Two plates, one each side, hold a sheet-metal tower to the deck of a tugger. Tower and deck sides are flush, so the plate lies flat across their joint.

Origin: deck top above the drive axle; x rearward, z up; mm.
- Tower: M8 bolts at (-336, 29) and (-208, 29), with 16 mm washers.
- Deck side, which ends at z -32: M6 at (-272, -18) and M5 at (-205, -20).
- A sensor lead and its clip lie on the deck side from x -325 to -289, below z -9. A bumper tube slides past 4 mm outside the deck side, back to x -319 and from z -20 down.
- Someone pushing the machine by its tower brings 200 N, lengthwise, 488 above the deck.

80 a year; visible, indoors.

The push acts 507 mm above the deck's screws, and gives 200 x 0.507 = 101 N m about them, or 51 for each side. The deck's two screws stand 67 mm apart, so each takes about 760 N. On an M5 screw in 3 mm plate that is 51 MPa of bearing, which S235 takes with ease.

The outline follows the fixings. A band along the tower joins the two M8 bolts, and two tabs reach down to the deck's screws, ending 3 mm short of its edge. Ahead of x -287 the strip stays above z -9, clear of the lead and the tube.

Between the tabs the band is 33 mm deep. The worst moment there is about 19 N m, or 35 MPa. It widens at its ends around the M8 washers.

The strip is a flat laser blank with rounded corners, powder coated to match the tower. It has no handed features, so it fits either side.

The model, in CadQuery:

```python
"""Foot strip."""

import cadquery as cq

CLEAR = {3: 3.4, 4: 4.5, 5: 5.5, 6: 6.6, 8: 9, 10: 10.5}  # clearance holes by thread
THIN_T = 3
FOOT_X, FOOT_BOLTS, FOOT_TOP, FOOT_WAIST = (-347, -194), [(-336, 29), (-208, 29)], 47, 37
FOOT_SCREW = (-272, -18)
FOOT_PIN_SCREW = (-205, -20)

front, rear = FOOT_X
strip = (
    cq.Workplane("XZ")
    .polyline([
        (front, -9), (front + 13, -9), (front + 13, 4), (FOOT_SCREW[0] - 15, 4),
        (FOOT_SCREW[0] - 15, -29), (FOOT_SCREW[0] + 15, -29), (FOOT_SCREW[0] + 15, 4), (rear - 19, 4),
        (rear - 19, -29), (rear, -29), (rear, FOOT_TOP), (rear - 36, FOOT_TOP),
        (rear - 40, FOOT_WAIST), (front + 39, FOOT_WAIST), (front + 35, FOOT_TOP), (front, FOOT_TOP),
    ])
    .close()
    .extrude(-THIN_T)
)

# feet and outer top corners
strip = strip.edges("|Y and (<Z or (>Z and (<X or >X)))").fillet(4)
# waist
strip = (
    strip.edges("|Y")
    .edges(cq.selectors.BoxSelector((front + 30, -1, FOOT_WAIST - 1), (rear - 30, THIN_T + 1, FOOT_TOP + 1)))
    .fillet(3)
)
# lower edge between the feet
strip = (
    strip.edges("|Y")
    .edges(cq.selectors.BoxSelector((front - 1, -1, -10), (rear + 1, THIN_T + 1, 5)))
    .fillet(2)
)

holes = (
    cq.Workplane("XZ")
    .pushPoints(FOOT_BOLTS).circle(CLEAR[8] / 2).extrude(-THIN_T)
    .pushPoints([FOOT_SCREW]).circle(CLEAR[6] / 2).extrude(-THIN_T)
    .pushPoints([FOOT_PIN_SCREW]).circle(CLEAR[5] / 2).extrude(-THIN_T)
)

result = strip.cut(holes)
```
